This is the dosing chamber of a paste filler. A piston draws paste in and pushes it out through one end, and the operator slides the chamber off the piston by hand for washing.

Distances are from the valve end:
- Valve end: butt-welded to a stainless ferrule, 44.45 mm outside.
- Plate at 2 to 21 mm: clear hole, 44.8 mm.
- Plate at 334 to 353 mm: slit hole, 44.25 mm, drawn shut on the chamber by a lever. The chamber must also slide some millimetres further back through it.
- Piston: 40.7 mm, with two 35 × 3.5 mm O-rings in grooves 34.9 mm in diameter, to be squeezed 10 to 15%. Its back end never goes beyond 237 mm.

Paste pressure reaches 0.75 MPa, and paste and wash water 80 °C. Make 300 a year.

The O-rings set the bore. At 41 mm the groove is 3.05 mm deep for a 3.5 mm cord, a squeeze of 13%. Food contact and welding to a stainless ferrule call for 304, as drawn tube, 44.45 mm outside, honed inside for the rings. The 1.7 mm wall sees 0.75 × 41 / (2 × 1.725) = 9 MPa.

Drawn tube varies by about 0.2 mm outside. That passes the 44.8 mm hole but not the slit one, so the last 40 mm is turned to 44.2 mm. This is 21 mm longer than the plate is thick, which lets the chamber slide back when the lever is slack.

The length is 353 mm, flush with the far plate's outer face. The open end passes over the piston's rings each time it is refitted, so its bore widens to 42.5 mm over 2.5 mm. The rings stand at 41.9 mm and enter without being cut.

CAD program (CadQuery, mm):

```python
"""Cylinder tube."""

import cadquery as cq

MOUNT_T = 19
MIDDLE_X = 455
MIDDLE_FACE = MIDDLE_X + MOUNT_T
TUBE_D, BORE, TUBE_X = 44.45, 41, 121
TUBE_SEAT = 44.2
TUBE_SEAT_L = 40


def turn(*outline):
    """Revolves an outline of (diameter, z) about Z."""
    return (
        cq.Workplane("XZ")
        .polyline([(d / 2, z) for d, z in outline])
        .close()
        .revolve(360, (0, 0, 0), (0, 1, 0))
    )


length = MIDDLE_FACE - TUBE_X
result = turn((BORE, 0), (TUBE_D, 0), (TUBE_D, length - TUBE_SEAT_L - 0.5), (TUBE_SEAT, length - TUBE_SEAT_L), (TUBE_SEAT, length),
              (BORE + 1.5, length), (BORE, length - 2.5))  # lead-in for the piston's rings
```
